Four lifting eyes hold a wall-climbing robot's fall line and hoses. Behind each, inside the body, a part must give the eye its hold and tie three plates together at that corner.

Datum: the belly plate's top, under the eye's axis, at the face plate's inner side.

- The eye's M10 shank enters through the face plate, 21 above the belly plate, and reaches 24 in.
- The belly plate lies underneath. An M6 screw comes up through it, 12 behind the face plate.
- A side panel rises outward at 60 degrees. Its inner face meets the belly plate 11.1 from the eye's axis. An M4 screw comes square through it, 16.8 up and 12 behind the face plate.
- Free depth behind the face plate: 27.
- Pull in a fall: 3 kN, or up to 6 kN if one eye takes it all, along the shank or across it in the plane of the ring, which lies flat to the wall. The ring's centre is 18 out from the eye's collar, which is 20 wide and sits on a bracket, 8 thick, outside the face plate. The eye is of duplex stainless steel. The eye breaks at 20 kN, and the thread must outlast it.
- 400 a year, for left and right, front and back.

Aluminium 6061 is strong enough if the thread is long. I use all 24 mm of the shank: at the eye's breaking load the thread sees 20,000 / (π × 9 × 24 / 2) = 59 MPa in shear. The pull draws the block against the inside of the face plate, so it doesn't hang on the small screws. Pulled across its shank, the eye tips on the edge of its collar. For the side force I count on neither the bracket nor the small screws: it ends on the face plate, 8 thick, once the shank has taken up its 0.5 of play in the 11 mm hole there: 6,000 / (10 × 8) = 75 MPa, which aluminium bears. The middle of that plate lies 8 + 4 = 12 under the collar, so the thread gets 6 × (18 + 12) / 10 = 18 kN, or 53 MPa. If the eye is pulled across until it breaks, the thread gets no more than the shank bears: 58 mm² of duplex steel at 880 MPa at most, which is 51 kN. That makes 150 MPa in shear, and 6061-T6 holds about 205.

The block is a milled prism, 24 deep and 31 high. One side slopes at 60 degrees to lie flat on the side panel, so the foot is 23 wide and the top 41.

The M10 thread runs right through, and the M6 and M4 holes sit at mid-depth. Turned round, the same block fits all four corners. The M6 drilling stops 1.5 short of the M10 thread.

CAD program (CadQuery, mm):

```python
"""Anchor block. The origin is on the belly plate's top under the eye's axis, but at the block's mid-depth, 12 behind the face plate; x points to the side panel."""

import math
import cadquery as cq

PITCH = {3: 0.5, 4: 0.7, 5: 0.8, 6: 1, 8: 1.25, 10: 1.5, 12: 1.75, 16: 2}
UP = (0, 0, 1)
BACK = (0, 1, 0)


def tapped(at, along, d, depth, through=False):
    """The metal to cut away: its mouth, the way into the metal, diameter and depth."""
    mouth = cq.Plane(origin=at, normal=along)
    hole = cq.Workplane(mouth).circle(d / 2).extrude(depth)
    if through:
        return hole
    drilled = depth + 3 * PITCH[d]
    return hole.union(cq.Workplane(mouth).circle((d - PITCH[d]) / 2).extrude(drilled))


def sin(degrees):
    return math.sin(math.radians(degrees))


def cos(degrees):
    return math.cos(math.radians(degrees))


def tan(degrees):
    return math.tan(math.radians(degrees))


SLOPE = 60  # of the side panel, here called FLANK
ARCH_X = 222
ARCH_Z = 240
BELLY_Z = 107
PANEL_T = 10
BELLY_T = 6
ROOF_Z = 266


def flank_x(z):
    return ARCH_X - (ARCH_Z - z) / tan(SLOPE)


ANCHOR_L = 24
ANCHOR_SCREW_AT = 163  # along the flank

FLANK = cq.Plane(origin=(flank_x(ROOF_Z), 0, ROOF_Z), xDir=(-cos(SLOPE), 0, -sin(SLOPE)), normal=(-sin(SLOPE), 0, cos(SLOPE)))
BELLY_TOP = BELLY_Z + BELLY_T
EYE_X = 126
EYE_Z = 134
EYE_THREAD = 10
ANCHOR_H = 31
ANCHOR_BACK = -12
ANCHOR_TOE = flank_x(BELLY_TOP) - PANEL_T / sin(SLOPE) - EYE_X
ANCHOR_SECTION = [(ANCHOR_BACK, 0), (ANCHOR_TOE, 0), (ANCHOR_TOE + ANCHOR_H / tan(SLOPE), ANCHOR_H), (ANCHOR_BACK, ANCHOR_H)]
ANCHOR_SCREW = FLANK.toWorldCoords((ANCHOR_SCREW_AT, 0, PANEL_T)) - cq.Vector(EYE_X, 0, BELLY_TOP)

block = (
    cq.Workplane("XZ")
    .polyline(ANCHOR_SECTION)
    .close()
    .extrude(ANCHOR_L / 2, both=True)
    .cut(tapped((0, -ANCHOR_L / 2, EYE_Z - BELLY_TOP), BACK, EYE_THREAD, ANCHOR_L, through=True))
    .cut(tapped((0, 0, 0), UP, 6, 11.5))
    .cut(tapped(ANCHOR_SCREW, FLANK.zDir, 4, 12))
)

result = block
```
